An ash drawer under a wood stove needs something to take hold of.

- It is fixed to the drawer's flat front, which is 2 mm steel sheet, near a lower corner.
- Full, the drawer weighs about 11 kg. It slides on a steel shelf, so pulling takes some 30 N. The same hand may also lift the front, at worst with the whole 110 N.
- It must be usable in a thick stove glove, from above or from the side.
- An ash lip on the stove stands 76 mm in front of the drawer's face; stay behind it, so that shins don't find the pull first.
- The place is warm and dusty. No sharp edges.
- Quantity: 1,500 a year.

A gloved hand needs a broad edge more than a shaped knob. The pull is a strip of 3 mm S235 bent once to a right angle, with legs of 53 mm, and welded edge-on to the drawer's front. One leg lies level and the other hangs down, so the hand can pinch either and lift under the level one.

It stands out 29 mm, enough for gloved fingertips and well behind the ash lip. The bend also stiffens it. Even if the level leg took the full 110 N alone at its outer edge, the root would see 110 × 29 / (53 × 3² / 6) = 40 MPa.

The two free outer corners are rounded 12 mm. The blank is laser cut, and tumbling after bending takes the burrs off every edge that a hand meets. It is painted with the drawer.

CAD program (CadQuery, mm):

```python
"""Drawer pull."""

import cadquery as cq

PULL = 53
PULL_T = 3
PULL_OUT = 29
PULL_R = 12

pull = (
    cq.Workplane("XZ")
    .polyline([
        (PULL, 0),
        (0, 0),
        (0, -PULL),
        (PULL_T, -PULL),
        (PULL_T, -PULL_T),
        (PULL, -PULL_T),
    ])
    .close()
    .extrude(PULL_OUT)
)

# the bend, at inside radius PULL_T
pull = pull.edges("|Y").edges("<X and >Z").fillet(2 * PULL_T)
pull = pull.edges(cq.selectors.NearestToPointSelector((PULL_T, -PULL_OUT / 2, -PULL_T))).fillet(PULL_T)

# the outer corners of both legs
pull = pull.faces("<Y").edges(">X or <Z").fillet(PULL_R)

result = pull
```
